A 40 mm welding hose runs through the shaft that turns a robot's forearm. Please design that shaft. Distances are in mm along it, from the elbow axis forward.

- Lip seal 60 × 72 × 8 at 20–28.
- Floating bearing 60 × 78 × 10 at 30–40.
- Pinion: 36 teeth, module 1.5, at 62–80, centres 84; ratio 76 to 36, backlash 0.06. The wheel's room is 120 across.
- Crossed roller bearing 90 × 130 × 16 at 82–98, put on from the front.
- Ring nut M90 × 1 at 98–110, also from the front. The front lip seal, 100 × 120 × 8 at 101.5–109.5, runs on its ground outside.
- Forearm: bored 88, seats at 250, with eight 9 mm holes on a 74 mm circle from 22.5° and a 6 mm dowel at 0°.

Peak torque is 120 N m. Forearm and tool, when braked, bend the shaft with about 300 N m at the large bearing. The gears run in grease. We build 600 a year.

The hose sets the bore: 52 mm gives it 6 mm all round. Everything else is built thinly outside that.

The gear is cut on the shaft itself. A separate wheel would need a fit and a key in a wall of a few millimetres. So the whole shaft is 16MnCr5, turned from hollow bar, hobbed, and hardened only at the wheel's end.

The bearing and nut come over the front, so the forearm flange must pass through an M90 × 1 thread. It is 87.9 mm across, which also pilots it in the forearm's 88 mm bore. Between nut and flange the tube is 63 mm outside. Its section modulus is about 13,000 mm³, so 300 N m makes 23 MPa.

A 100 mm collar backs the crossed roller bearing, and the nut clamps it there. The rear seal track is 0.1 mm smaller than the bearing seat, so the bearing passes over it without marking it, and a short cone leads the lip on.

The model, in CadQuery:

```python
"""Roll shaft."""

import math
import cadquery as cq

LEAD_IN = 0.5
PILOT_PLAY = 0.06
ROLL_BEARING_WIDTH, ROLL_BEARING_JOURNAL = 16, 90.02  # journal seats m5
ROLL_TAIL_BEARING_WIDTH, ROLL_TAIL_BEARING_JOURNAL = 10, 60.02  # 61812
ROLL_TAIL_SEAL_BORE = 60
TRACK_RELIEF = 0.1  # a seal's track or a pilot is this much under the seat of a ring that passes over it
ROLL_NUT_BORE, ROLL_NUT_WIDTH = 90, 12
THREAD_RELIEF = (1.6, 2)
SEAL_CONE = (2, 6)  # leads a lip onto its track: rise and length
WHEEL_MODULE, WHEEL_TEETH, WHEEL_LOW, WHEEL_HIGH, WHEEL_BACKLASH = 1.5, 76, 63, 79, 0.06
ROLL_JOINT = 82
ROLL_TAIL_AT = 30
PORT_FACE = 262
PORT_WALL = 12
PORT_BORE = 52
PORT_CIRCLE = 74
PORT_PILOT = 88


def polar(radius, angle, about=(0, 0)):
    return about[0] + radius * math.cos(math.radians(angle)), about[1] + radius * math.sin(math.radians(angle))


def heading(a, b):
    return math.degrees(math.atan2(b[1] - a[1], b[0] - a[0]))


def bolt_circle(diameter, count, start=0):
    return [polar(diameter / 2, start + 360 * k / count) for k in range(count)]


def chamfered(profile):
    points = []
    for before, here, after in zip(profile[-1:] + profile, profile, profile[1:] + profile[:1]):
        points += [polar(here[2], heading(here, to), here) for to in (before, after)] if here[2:] else [here]
    return points


def turned(points, origin=(0, 0, 0)):
    return cq.Workplane("XZ", origin=origin).polyline(points).close().revolve(360, (0, 0, 0), (0, 1, 0))


DRILL_POINT = math.tan(math.radians(20))
REAM_RUNOUT, REAM_STOCK = 1, 0.2


def flank(module, teeth, backlash):
    """One side of a 20 degree tooth gap that lies on +x, from the root outward, as radii and angles."""
    pitch, pressure = module * teeth / 2, math.radians(20)
    base, root, top = pitch * math.cos(pressure), pitch - 1.25 * module, pitch + module
    half = (math.pi / 2 + backlash / 2 / module) / teeth - math.tan(pressure) + pressure
    curve = []
    for k in range(5):
        r = root + (top - root) * (k / 4) ** 1.5
        a = math.acos(base / r)
        curve.append((r, math.degrees(half + math.tan(a) - a)))
    return curve


def toothed(bore):
    """A rim of teeth; one tooth stands on +x."""
    side = flank(WHEEL_MODULE, WHEEL_TEETH, WHEEL_BACKLASH)
    gap = [(r, -angle) for r, angle in reversed(side)] + side
    rim = cq.Workplane("XY", origin=(0, 0, WHEEL_LOW))
    for k in range(WHEEL_TEETH):
        points = [polar(r, angle + 360 * (k + 0.5) / WHEEL_TEETH) for r, angle in gap]
        rim = rim.lineTo(*points[0]) if k else rim.moveTo(*points[0])
        rim = (
            rim.threePointArc(points[1], points[2])
            .threePointArc(points[3], points[4])
            .lineTo(*points[5])
            .threePointArc(points[6], points[7])
            .threePointArc(points[8], points[9])
        )
    return rim.close().moveTo(0, 0).circle(bore / 2).extrude(WHEEL_HIGH - WHEEL_LOW)


ROLL_BEARING_END = ROLL_JOINT + ROLL_BEARING_WIDTH
PORT_SEAT = PORT_FACE - PORT_WALL
PORT_SCREWS, PORT_DOWEL = bolt_circle(PORT_CIRCLE, 8, 22.5), (PORT_CIRCLE / 2, 0)
ROLL_TRACK, ROLL_THREAD = ROLL_TAIL_SEAL_BORE - TRACK_RELIEF, (ROLL_BEARING_END + 1, ROLL_BEARING_END + ROLL_NUT_WIDTH)
WHEEL_TIP = WHEEL_MODULE * (WHEEL_TEETH + 2)
WHEEL_CORE = WHEEL_TIP / 2 - 2.25 * WHEEL_MODULE - 0.3
ROLL_SHAFT_PROFILE = [
    (PORT_BORE / 2, ROLL_TAIL_AT - 13, LEAD_IN),
    (ROLL_TRACK / 2 - SEAL_CONE[0], ROLL_TAIL_AT - 13),
    (ROLL_TRACK / 2, ROLL_TAIL_AT - 13 + SEAL_CONE[1]),
    (ROLL_TRACK / 2, ROLL_TAIL_AT - 1),
    (ROLL_TAIL_BEARING_JOURNAL / 2, ROLL_TAIL_AT),
    (ROLL_TAIL_BEARING_JOURNAL / 2, ROLL_TAIL_AT + ROLL_TAIL_BEARING_WIDTH),
    (66 / 2, ROLL_TAIL_AT + ROLL_TAIL_BEARING_WIDTH, LEAD_IN),
    (66 / 2, WHEEL_LOW),
    (WHEEL_CORE, WHEEL_LOW),
    (WHEEL_CORE, WHEEL_HIGH),
    (100 / 2, WHEEL_HIGH),
    (100 / 2, ROLL_JOINT, LEAD_IN),
    (ROLL_BEARING_JOURNAL / 2, ROLL_JOINT),
    (ROLL_BEARING_JOURNAL / 2, ROLL_THREAD[0] - THREAD_RELIEF[1]),
    ((ROLL_NUT_BORE - THREAD_RELIEF[0]) / 2, ROLL_THREAD[0] - THREAD_RELIEF[1]),
    ((ROLL_NUT_BORE - THREAD_RELIEF[0]) / 2, ROLL_THREAD[0]),
    (ROLL_NUT_BORE / 2, ROLL_THREAD[0]),
    (ROLL_NUT_BORE / 2, ROLL_THREAD[1], LEAD_IN),
    (63 / 2, ROLL_THREAD[1]),
    (63 / 2, PORT_SEAT - 14),
    ((PORT_PILOT - PILOT_PLAY) / 2, PORT_SEAT - 14, LEAD_IN),
    ((PORT_PILOT - PILOT_PLAY) / 2, PORT_SEAT, LEAD_IN),
    (PORT_BORE / 2, PORT_SEAT, 1),
]

shaft = turned(chamfered(ROLL_SHAFT_PROFILE)).union(toothed(2 * (WHEEL_CORE - 0.3)))

# forearm screws
screws = cq.Workplane("XY", origin=(0, 0, PORT_SEAT)).pushPoints(PORT_SCREWS).circle(8 / 2).extrude(-17)

# dowel
core = (6 - REAM_STOCK) / 2
dowel = turned(
    [(0, 0), (6 / 2, 0), (6 / 2, -9), (core, -9), (core, -9 - REAM_RUNOUT), (0, -9 - REAM_RUNOUT - core * DRILL_POINT)],
    origin=(*PORT_DOWEL, PORT_SEAT),
)

result = shaft.cut(screws).cut(dowel)
```
